We need the adapter that hangs the shoulder motor of a table robot under a round support plate. Take the motor's mounting face as zero, shaft up.

- Motor: 60 mm square with its corners cut by 2.7 mm, pilot 50 mm across and 3 mm high, four holes for M5 on 70 mm, its own flange 8 mm thick. It weighs 1.1 kg and gives up to 3 N m.
- Support plate: lower face at 10 mm, in a recess 116 mm across. It has a 64 mm bore, 13 mm long, four M4 threads on 98 mm, in line with the motor's holes, and a 3 mm diamond locating pin, relieved along the radius, on the same circle, midway between two threads.

Grease from the reducer above must not leak past the adapter at either face. O-rings of 1.5 mm cord are in stock. The motor must come off from below. We build 600 a year.

Both joints are round and concentric, so one turned piece in 6061-T6 can centre the motor in the plate. A 63.96 mm spigot, 7 mm high, enters the 64 mm bore, and a 50 mm bore takes the motor's pilot. The disc is 10 mm thick, as the two faces require, and 110 mm across to carry the 98 mm screw circle inside the recess.

The motor's screws go into M5 threads in the disc. The plate's screws pass through 4.5 mm holes from below; at 49 mm radius their heads clear the motor's corners by about 5 mm. A 3 mm hole takes the locating pin.

Two O-rings stop the grease: one in a groove round the spigot, one in a step round the motor's pilot. Both spaces are 1.15 mm deep, which squeezes the 1.5 mm cord by 23%.

The model, in CadQuery:

```python
"""Motor flange."""

import cadquery as cq

FIT, LEAD_IN = 0.04, 0.5  # play of a pilot, taken off the shaft; chamfer at its mouth
CLEAR = {3: 3.4, 4: 4.5, 5: 5.5, 6: 6.6, 8: 9}
RING_DOWEL_D = 3
SEAL_DEPTH = 1.15
SEAL_WIDTH = 2.1
FRAME_60 = dict(side=60, pilot=50, pcd=70, m=5, flange=8, shaft=14, reach=30, key=5, brake=30, encoder=24)
FLANGE_D, FLANGE_T, FLANGE_PCD, SPIGOT_D, SPIGOT_H = 110, 10, 98, 64, 7
SPIGOT_GROOVE = (61.7, 2, 2.4)  # root, width and height above the face, for an O-ring 61 x 1.5

# SPIGOT_GROOVE unpacks as root diameter, height above the face, width
root, z, width = SPIGOT_GROOVE
root, width, z = SPIGOT_GROOVE

flange = (
    cq.Workplane("XY")
    .circle(FLANGE_D / 2)
    .extrude(FLANGE_T)
    .edges("%CIRCLE")
    .chamfer(LEAD_IN)
    .faces(">Z")
    .workplane(origin=(0, 0, FLANGE_T))
    .circle((SPIGOT_D - FIT) / 2)
    .extrude(SPIGOT_H)
    .faces(">Z")
    .workplane(origin=(0, 0, FLANGE_T + SPIGOT_H))
    .hole(FRAME_60["pilot"])
    .faces(">Z")
    .edges()
    .chamfer(LEAD_IN)
)

seal = cq.Workplane("XY").circle(FRAME_60["pilot"] / 2 + SEAL_WIDTH).extrude(SEAL_DEPTH)
flange = flange.cut(seal).edges(cq.selectors.RadiusNthSelector(0)).edges("<Z").chamfer(0.3)

groove = cq.Workplane("XY", origin=(0, 0, FLANGE_T + z)).circle(SPIGOT_D).circle(root / 2).extrude(width)
flange = flange.cut(groove)

holes = (
    cq.Workplane("XY")
    .polarArray(FRAME_60["pcd"] / 2, 45, 360, 4)
    .circle(5 / 2)
    .extrude(FLANGE_T)
    .polarArray(FLANGE_PCD / 2, 45, 360, 4)
    .circle(CLEAR[4] / 2)
    .extrude(FLANGE_T)
    .pushPoints([(FLANGE_PCD / 2, 0)])
    .circle(RING_DOWEL_D / 2)
    .extrude(FLANGE_T)
)

result = flange.cut(holes)
```
